This part is the outer half of a toy robot's left shin and foot. Axes: x backward, y up from the floor, z outward from the split plane.

- Knee at (−2, 80): the thigh's end is a 20 mm barrel reaching z = 10.6, with a 7.2 mm hole in its 1.8 mm end wall.
- Link: eye of 5.6 mm at (13, 78), 3 mm each side of the split.
- Gearbox: 2.9 mm pegs at (−39.9, 22.4) and (4.5, 33.3), its ears reaching z = 0.8. Its motor housing, about 23 mm across, reaches z = 26 at (−26, 20.5).
- Wheel: 28 mm, axle at (20, 14), z = 2 to 12.
- Toe roller: 16 mm diameter and 16 mm wide, on a 2 × 40 mm pin at (−50, 8).
- Foot trim: a coloured shell 1.2 mm thick, cemented on the foot's outside, with 2.4 mm pegs at (−30, 12) and (8, 12).
- Inner half: wells for 2.3 × 8 mm tapping screws at (−25, 77), (−64, 10.5), (26, 35) and (16.5, 63), each with a recess 4.4 mm wide and 1 mm deep for the end of this half's post.

If the robot rocks back on its wheels, the heel should catch it within 4 degrees. The sole may be pulled sideways with 67 N. The foot should look like a boot. 100,000 a year.

With no ankle joint to serve, shin and foot can be one shell, which saves a pivot and its play. It is ABS with 1.8 mm walls, injection moulded and open toward the split.

A round cheek embraces the knee from z = 11 and carries a 7 mm pin. The pull gives 67 N × 80 mm over 19 mm between the two pins, about 280 N on each. The cheek is hollow, so the pin's root lies at z = 18.2, 8.5 mm from the middle of the thigh's end wall. That puts 2,380 N mm on the root. The pin alone, cored to 3 mm, has a section modulus of 35 mm³ and would see 68 MPa, where ABS yields at about 40. So four diagonal ribs 1.2 mm thick back it, from the cheek's outer wall down to z = 11.2, which is 0.6 mm clear of the thigh, and 10.5 mm out from the pin's axis. A pair of them, 21 mm from end to end, adds 890 mm⁴ to the pin's 125. That makes the modulus 97 mm³ and the stress at the root about 25 MPa. The inner half's pin bears as much: its designer is asked for the same four ribs, which `lower_leg_room` draws for both halves. A second pin of 5.4 mm takes the link.

Hollow posts from the wall hold the gearbox's pegs, starting at z = 0.9, and the roller's pin, so closing the leg fixes both without screws of their own. The sole is cut open for wheel and roller.

A skid under the heel ends at x = 44.2, 1.4 mm above the floor. It lands after atan(1.4 / 24.2) = 3.3 degrees.

Four posts take tapping screws from the inner half, so no screw shows on this side. Bumper, instep, shin plate and ankle disc are raised in the same moulding.

The model, in CadQuery:

```python
"""Left leg shell."""

import math
import cadquery as cq

WALL, MID_WALL, THIN = 1.8, 1.6, 1.2  # shells; inner cases and doors; ribs, trims and fingers
DRAFT, DEEP_DRAFT, SHELL_DRAFT = 1, 0.6, 1.5  # degrees: pads; ribs and bosses; shells at the seam
END_LEAN = 0.014  # draft of a shell's flat ends, as a slope
PLAY, GLUE, LEAD = 0.2, 0.05, 0.5  # running clearance, cement gap, and the lead-in of pins and bores
TALL = 60  # higher than any half shell
BIG_D, BIG_POST = 2.3, 4.6  # thread, its post
PILOT, PILOT_DEPTH, NEST = 0.8, 15, 1  # pilot hole as a share of the screw; its depth; how far a post nests in its well
PEG_D, PEG_LONG = 2.4, 2.6  # the pegs of coloured trims
KNEE = (-2, 80)
LINK_OFFSET = (15, -2)
LINK_PIN_D = 5.4
LINK_POST_D = 8.6
LINK_EYE_WALL = 1.7
LINK_T = 6
KNEE_W = 10.6
CHEEK_D = 23
CHEEK_W = 20
KNEE_PIN_D = 7
SHIN = [(-41, 42.5, 41.5, 20, 32.7, 3), (-39, 50, 35, 37, 31.3, 2.9), (-35, 60, 28, 56, 26.8, 2.8), (-30.5, 70, 23.5, 69, 22.3, 2.8), (-26.5, 78, 21.5, 78, 19.5, 2.9), (-23.5, 82.5, 20.5, 82.5, 17.8, 3)]
SHIN_PLATE, SHIN_PLATE_RISE = [(-48, 45.5), (-27, 39.5, 2), (-24.5, 58, 60), (-15.5, 74), (-20, 77), (-48, 70)], 0.7
KNEE_CAP = [(71, -29, -10, 6, 2.2), (74.5, -33.5, -5, 12.5, 2.4), (79, -34, -4, 15.3, 2.5), (84, -32, -4, 15.5, 2.6)]
FOOT = [(2.5, -73, 43, 36.6, 2.8), (10, -72.5, 43, 36.2, 2.8), (18, -68.5, 40.8, 34, 2.8), (24, -63, 37.8, 31.6, 2.8), (30, -58, 34.5, 30.3, 2.8), (36, -50, 32, 29.3, 2.8), (42, -41, 29.5, 27.7, 2.8), (48, -31, 25.5, 25, 2.8)]
BUMPER, BUMPER_RISE = [(-80, 3.2), (-47, 3.2), (-50, 17.3, 5), (-80, 17.7)], 1.9
TONGUE, TONGUE_Y, TONGUE_RISE = [(-54.4, -0.5), (-53.4, 9.5, 20), (-48.5, 16, 10), (-36, 17.5), (-36, -0.5)], (30, 45), 0.7  # its outline from above, and the heights between which it lies
HEEL_SKID, HEEL_SKID_W = [(35, 3.2), (39, 1.4, 2), (44.2, 1.4, 0.3), (44.2, 3.2)], 8  # a robot that rocks back on its wheels lands on it after 3 degrees
FOOT_TRIM_PEGS = [(-30, 12), (8, 12)]
ANKLE, ANKLE_D, ANKLE_Z = (-4, 45), 22, 33
LEG_SCREWS = [(-25, 77), (-64, 10.5), (26, 35), (16.5, 63)]
ROLLER_AT, ROLLER_W, ROLLER_PIN = (-50, 8), 16, (2, 40)
AXLE_AT = (20, 14)
GEARBOX_TILT = 8
CHAMBER_DEPTH = 19
CHAMBER_TOP = -MID_WALL / 2
CHAMBER_END = CHAMBER_TOP - CHAMBER_DEPTH
GEARBOX_EARS = [(-60.5, 0), (-18, 17)]
GEARBOX_PEG_D = 3


def oblong(x0, y0, x1, y1):
    return [(x0, y0), (x1, y0), (x1, y1), (x0, y1)]


def outline(corners, z=0, grow=0):
    """The edges round corners (x, y) or (x, y, radius), moved outward by grow. A radius shrinks to what its sides allow."""
    if sum(p[0] * q[1] - p[1] * q[0] for p, q in zip(corners, [*corners[1:], corners[0]])) < 0:
        corners = corners[::-1]
    spots, bends = [cq.Vector(p[0], p[1], z) for p in corners], []
    for k, spot in enumerate(spots):
        before, after = spot - spots[k - 1], spots[(k + 1) % len(spots)] - spot
        a, b = before.normalized(), after.normalized()
        turn = math.atan2(a.cross(b).z, a.dot(b))
        out, half = cq.Vector(a.y + b.y, -a.x - b.x, 0).normalized(), math.tan(abs(turn) / 2)
        tip = spot + out * (grow / math.cos(turn / 2))
        if radius := corners[k][2] if len(corners[k]) > 2 else 0:
            radius = max(min(radius, 0.47 * min(before.Length, after.Length) / half) + grow * math.copysign(1, turn), 0.1)
            bends.append((tip - a * (radius * half), tip - out * math.copysign(radius * (1 / math.cos(turn / 2) - 1), turn), tip + b * (radius * half)))
        else:
            bends.append((tip,))
    edges = []
    for bend, following in zip(bends, [*bends[1:], bends[0]]):
        if len(bend) > 1:
            edges.append(cq.Edge.makeThreePointArc(*bend))
        edges.append(cq.Edge.makeLine(bend[-1], following[0]))
    return edges


def side(a, b):
    """The drafted face between two edges of an outline."""
    if a.geomType() == "LINE":
        return cq.Face.makeFromWires(cq.Wire.makePolygon([a.startPoint(), a.endPoint(), b.endPoint(), b.startPoint()], close=True))
    return cq.Face.makeRuledSurface(a, b)


def pad(corners, z0, z1, draft=DRAFT):
    """A drafted extrusion, true to its outline at z0. It narrows toward z1; a negative draft widens it."""
    near, far = outline(corners, z0), outline(corners, z1, -abs(z1 - z0) * math.tan(math.radians(draft)))
    ends = [cq.Face.makeFromWires(cq.Wire.assembleEdges(edges)) for edges in (near, far)]
    return cq.Solid.makeSolid(cq.Shell.makeShell([*ends, *(side(a, b) for a, b in zip(near, far))]))


def peg(at, d, z0, z1, draft=DRAFT):
    """A round pad, d across at z0."""
    plane, length = cq.Plane(origin=(*at, z0), xDir=(0.8, 0.6, 0), normal=(0, 0, z1 - z0)), abs(z1 - z0)
    if draft:
        solid = cq.Solid.makeCone(d / 2, d / 2 - length * math.tan(math.radians(draft)), length)
    else:
        solid = cq.Solid.makeCylinder(d / 2, length)
    return solid.moved(plane.location)


def pin(at, d, tip, root, draft=DEEP_DRAFT, lead=LEAD):
    """A round pad that is d across at its tip, has a lead-in there, and widens toward its root."""
    step, wide = math.copysign(lead, root - tip), d / 2 + abs(root - tip) * math.tan(math.radians(draft))
    profile = [(0, tip), (d / 2 - lead, tip), (d / 2, tip + step), (wide, root), (0, root)]
    return turned(profile).moved(cq.Location((*at, 0), (0, 0, 1), 53))


def mouth(at, d, z, way, lead=LEAD):
    """The lead-in of a hole of d that opens at z, upward (1) or downward (-1), to be cut."""
    return peg(at, d + 2 * (lead + PLAY), z + way * PLAY, z - way * (lead + PLAY), 45)


def level(rows):
    """Rows (y, x0, x1, height, fullness) that lie square to y, as rows from rim to rim."""
    return [(x0, y, x1, y, high, full) for y, x0, x1, high, full in rows]


def spaced(rows, count):
    """So many rows at even steps, on curves that pass through the given ones without overshooting."""
    steps = [max(math.dist(a[:2], b[:2]), math.dist(a[2:4], b[2:4]), math.hypot(math.dist(a[:4], b[:4]) / 2, a[4] - b[4])) for a, b in zip(rows, rows[1:])]
    rates = [[(v - u) / h for u, v in zip(a, b)] for a, b, h in zip(rows, rows[1:], steps)]
    slopes = [rates[0], *([2 * p * q / (p + q) if p * q > 0 else 0 for p, q in zip(a, b)] for a, b in zip(rates, rates[1:])), rates[-1]]
    out = []
    for i in range(count):
        s, k = i * sum(steps) / (count - 1), 0
        while k < len(steps) - 1 and s > steps[k]:
            s, k = s - steps[k], k + 1
        t, h = s / steps[k], steps[k]
        out.append([(1 + 2 * t) * (1 - t) ** 2 * a + t * (1 - t) ** 2 * h * p + t * t * (3 - 2 * t) * b + t * t * (t - 1) * h * q for a, b, p, q in zip(rows[k], rows[k + 1], slopes[k], slopes[k + 1])])
    return out


def frame_of(row):
    a, b = complex(*row[:2]), complex(*row[2:4])
    return (a + b) / 2, (b - a) / abs(b - a)


def inset(rows, wall):
    """The rows of the surface that lies a wall further in (out, if negative); it stops a wall short of the ends."""
    fine, out, sign = spaced(rows, 160), [], math.copysign(1, wall)
    for k, row in enumerate(fine):
        middle, across = frame_of(row)
        seen = [((complex(*r[:2]) - middle) / across, (complex(*r[2:4]) - middle) / across, r[4]) for r in fine[max(k - 30, 0):k + 31]]
        reach = lambda spots: sign * min(sign * size - math.sqrt(wall**2 - off**2) for size, off in spots if abs(off) < abs(wall))
        left, right = reach((-a.real, a.imag) for a, _, _ in seen), reach((b.real, b.imag) for _, b, _ in seen)
        high = reach((h, (a + b).imag / 2) for a, b, h in seen)
        gaps = [abs(((middle - frame_of(end)[0]) / frame_of(end)[1]).imag) if abs(k - i) < 50 else math.inf for i, end in ((0, fine[0]), (159, fine[-1]))]
        if min(left + right, high) > 1.2 and all(gap >= wall for gap in gaps):
            a, b = middle - left * across, middle + right * across
            out.append((a.real, a.imag, b.real, b.imag, high, row[5]))
    return out


def arch(row, lean, flare):
    """The section of a row: an arch from rim to rim (fullness 2 is an ellipse, 4 nearly square), with draft on its legs."""
    (middle, across), half, high, power = frame_of(row), math.dist(row[:2], row[2:4]) / 2, row[4] + 1, 2 / row[5]
    narrow = min(flare * high, 0.4 * half)
    turns = [math.pi / 2 * (1 - math.cos(k * math.pi / 120)) for k in range(121)]
    rises = [abs(math.sin(t)) ** power if 0 < k < 120 else 0 for k, t in enumerate(turns)]
    fine = [(-(half - narrow * r) * math.copysign(abs(math.cos(t)) ** power, math.cos(t)), high * r) for t, r in zip(turns, rises)]
    run = [0]
    for p, q in zip(fine, fine[1:]):
        run.append(run[-1] + math.dist(p, q))

    def place(u, z):
        spot = middle + across * complex(u, lean * (z - 1))
        return cq.Vector(spot.real, spot.imag, z - 1)

    points = []
    for s in (run[-1] * k / 10 for k in range(11)):
        i = min(sum(r <= s for r in run), 120) - 1
        points.append(place(*(p + (q - p) * (s - run[i]) / (run[i + 1] - run[i]) for p, q in zip(fine[i], fine[i + 1]))))
    legs = [(place(narrow, way * high) - place(0, 0)).normalized() * (run[-1] / 10) for way in (1, -1)]
    curve = cq.Edge.makeSpline(points, tangents=legs, parameters=list(range(11)), scale=False)
    return cq.Wire.assembleEdges([curve, cq.Edge.makeLine(points[-1], points[0])])


def skin(rows, wall=0, below=0):
    """A smooth half body over the seam, through rows (x, y, x, y, height, fullness) from rim to rim, the first rim on the left.
    With a wall: the room inside it, or a relief over it. below: how far it runs on under the seam."""
    count = min(2 * len(rows) + 2, 18)
    rows = spaced(inset(rows, wall) if wall else rows, count)
    slope, arches = math.tan(math.radians(SHELL_DRAFT)), []
    for k, row in enumerate(rows):
        a, b, across = rows[max(k - 1, 0)], rows[min(k + 1, count - 1)], frame_of(row)[1]
        moves = [(complex(*b[i:i + 2]) - complex(*a[i:i + 2])) / across for i in (0, 2)]
        steep = min(max(abs(m) / max(abs(m.imag), 0.01) for m in moves), 2.5)
        arches.append(arch(row, END_LEAN * (1 - 2 * k / (count - 1)), slope * steep))
    above = cq.Solid.makeBox(400, 400, 200, cq.Vector(-200, -200, -below))
    return cq.Solid.makeLoft(arches).intersect(above).Solids()[0]


def ring(at, outside, inside, z0, z1, draft=DRAFT):
    """A tube, to size at z0; its wall thins toward z1."""
    return peg(at, outside, z0, z1, draft).cut(peg(at, inside, z0, z1, -draft))


def notch(x0, y0, x1, y1, z):
    """An opening in the seam, z deep."""
    return pad(oblong(x0, y0, x1, y1), z, -2, -DRAFT)


def socket(at, d, z, depth=TALL):
    """A hollow post from a shell's wall down to z that takes a pin of d, to be taken out of its room."""
    post = peg(at, d + PLAY + 2 * THIN, z, TALL, -DEEP_DRAFT)
    return post.cut(peg(at, d + PLAY + 0.1, z - 1, z + depth, DEEP_DRAFT)).cut(mouth(at, d + PLAY + 0.1, z, -1, 0.4))


def bosses(spots):
    """The screw posts, to be taken out of the room."""
    return [peg(at, BIG_POST, -NEST, TALL, -DEEP_DRAFT).cut(pilot(at, -NEST)) for at in spots]


def pilot(at, z, depth=PILOT_DEPTH):
    return peg(at, PILOT * BIG_D, z - 0.2, z + depth, DEEP_DRAFT)


def spigots(spots):
    """The spigot of each post that nests in its well."""
    spigot = BIG_POST - 0.4
    return [pin(at, spigot, -NEST, 0, 0, 0.1 * spigot).cut(pilot(at, -NEST)) for at in spots]


def relief(rows, rise, corners):
    """A raised panel on a skin."""
    return skin(rows, -rise).intersect(pad(corners, -0.5, TALL, DEEP_DRAFT))


def height_of(body, at):
    line = cq.Edge.makeLine(cq.Vector(*at, -1), cq.Vector(*at, TALL))
    return max(vertex.Z for vertex in line.intersect(body).Vertices())


def peg_holes(rows, spots):
    body = skin(rows)
    return [peg(at, PEG_D + 2 * GLUE, height_of(body, at) - PEG_LONG - 0.3, TALL, -DEEP_DRAFT) for at in spots]


def turned(profile):
    """A solid of revolution about z, from its corners (radius, z)."""
    return cq.Workplane("XZ").polyline(profile).close().revolve(360, (0, 0, 0), (0, 1, 0)).val()


def moved(place, spots):
    return [(place * cq.Location((*at, 0))).toTuple()[0][:2] for at in spots]


LINK_FOOT = (KNEE[0] + LINK_OFFSET[0], KNEE[1] + LINK_OFFSET[1])
GEARBOX = cq.Location((*AXLE_AT, 0), (0, 0, 1), -GEARBOX_TILT)
AT_KNEE = cq.Location((*KNEE, 0))


def lower_leg_body():
    foot = level(FOOT)
    tongue = skin(foot, -TONGUE_RISE).intersect(pad(TONGUE, *(-y for y in TONGUE_Y), 0).moved(cq.Plane.named("XZ").location))
    body = skin(foot).fuse(relief(foot, BUMPER_RISE, BUMPER), tongue, pad(HEEL_SKID, 0, HEEL_SKID_W)).clean()
    body = body.fuse(skin(SHIN).fuse(relief(SHIN, SHIN_PLATE_RISE, SHIN_PLATE)).clean()).clean()
    body = body.fuse(skin(level(KNEE_CAP))).clean()
    cheek = turned([(0, KNEE_W + 0.4), (CHEEK_D / 2, KNEE_W + 0.4), (CHEEK_D / 2 - 0.2, CHEEK_W - 2), (CHEEK_D / 2 - 2.5, CHEEK_W), (0, CHEEK_W)])
    return body.fuse(cheek.moved(AT_KNEE)).clean()


def link_boss():
    return peg(LINK_FOOT, LINK_POST_D - PLAY, LINK_T / 2 + PLAY, TALL, -DEEP_DRAFT)


def lower_leg_room():
    room = skin(level(FOOT), WALL, below=0.5).fuse(skin(SHIN, WALL, below=0.6)).clean()
    room = room.fuse(skin(level(KNEE_CAP), WALL, below=0.7)).clean()
    cheek = turned([(0, 1), (CHEEK_D / 2 - WALL, 1), (CHEEK_D / 2 - WALL - 0.3, CHEEK_W - 3), (CHEEK_D / 2 - 3.5, CHEEK_W - WALL), (0, CHEEK_W - WALL)])
    room = room.fuse(cheek.moved(AT_KNEE)).clean()
    room = room.cut(*[socket(at, GEARBOX_PEG_D, MID_WALL / 2 + 0.1) for at in moved(GEARBOX, GEARBOX_EARS)]).clean()
    room = room.cut(socket(ROLLER_AT, ROLLER_PIN[0], ROLLER_W / 2 + PLAY, (ROLLER_PIN[1] - ROLLER_W) / 2)).clean()
    roller_rib = pad(oblong(ROLLER_AT[0] - 1.5, 0, ROLLER_AT[0] + 1.5, ROLLER_AT[1] - 1.4), ROLLER_W / 2 + PLAY, TALL, -DEEP_DRAFT)
    room = room.cut(link_boss(), roller_rib).clean()
    knee_rib = pad(oblong(1 - CHEEK_D / 2, -THIN / 2, CHEEK_D / 2 - 1, THIN / 2), KNEE_W + 0.6, TALL, -DEEP_DRAFT)  # two of them, crossed, back the knee's pin on four sides
    return room.cut(*[knee_rib.moved(cq.Location((*KNEE, 0), (0, 0, 1), turn)) for turn in (45, 135)]).clean()


def lower_leg_half():
    room = lower_leg_room().fuse(peg(ANKLE, ANKLE_D - 2 * WALL, 20, ANKLE_Z - WALL, 5)).clean()
    room = room.cut(*bosses(LEG_SCREWS)).clean()

    leg = lower_leg_body().fuse(peg(ANKLE, ANKLE_D, 20, ANKLE_Z, 5)).clean()
    leg = leg.cut(ring(ANKLE, ANKLE_D - 8, ANKLE_D - 10.5, ANKLE_Z - 0.5, ANKLE_Z + 1, -5)).clean()
    leg = leg.cut(room).clean()
    knee_way = notch(KNEE[0] - CHEEK_D / 2 - 1.3, KNEE[1] - 1.5, LINK_FOOT[0] + LINK_PIN_D / 2 + LINK_EYE_WALL + 0.7, KNEE[1] + 15, KNEE_W + 0.4)
    leg = leg.cut(knee_way.cut(link_boss())).clean()
    leg = leg.fuse(
        pin(KNEE, KNEE_PIN_D - GLUE, KNEE_W - WALL - 1.5, CHEEK_W - 1, lead=0.8),
        pin(LINK_FOOT, LINK_PIN_D, 0, LINK_T / 2 + 1, lead=0.4),
    ).clean()
    wheel_way = notch(AXLE_AT[0] - 27, 0, AXLE_AT[0] + 11.5, 6, MID_WALL - CHAMBER_END + 0.6)
    leg = leg.cut(
        wheel_way,
        notch(ROLLER_AT[0] - 8, 0, ROLLER_AT[0] + 8, 6, ROLLER_W / 2 + PLAY),
        peg(KNEE, KNEE_PIN_D - 4, KNEE_W, TALL, -DEEP_DRAFT),
        peg(LINK_FOOT, LINK_PIN_D - 2.4, LINK_T / 2 + 2, TALL, -DEEP_DRAFT),
        *peg_holes(level(FOOT), FOOT_TRIM_PEGS),
    ).clean()
    return leg.fuse(*spigots(LEG_SCREWS)).clean()


result = cq.Workplane(obj=lower_leg_half())
```
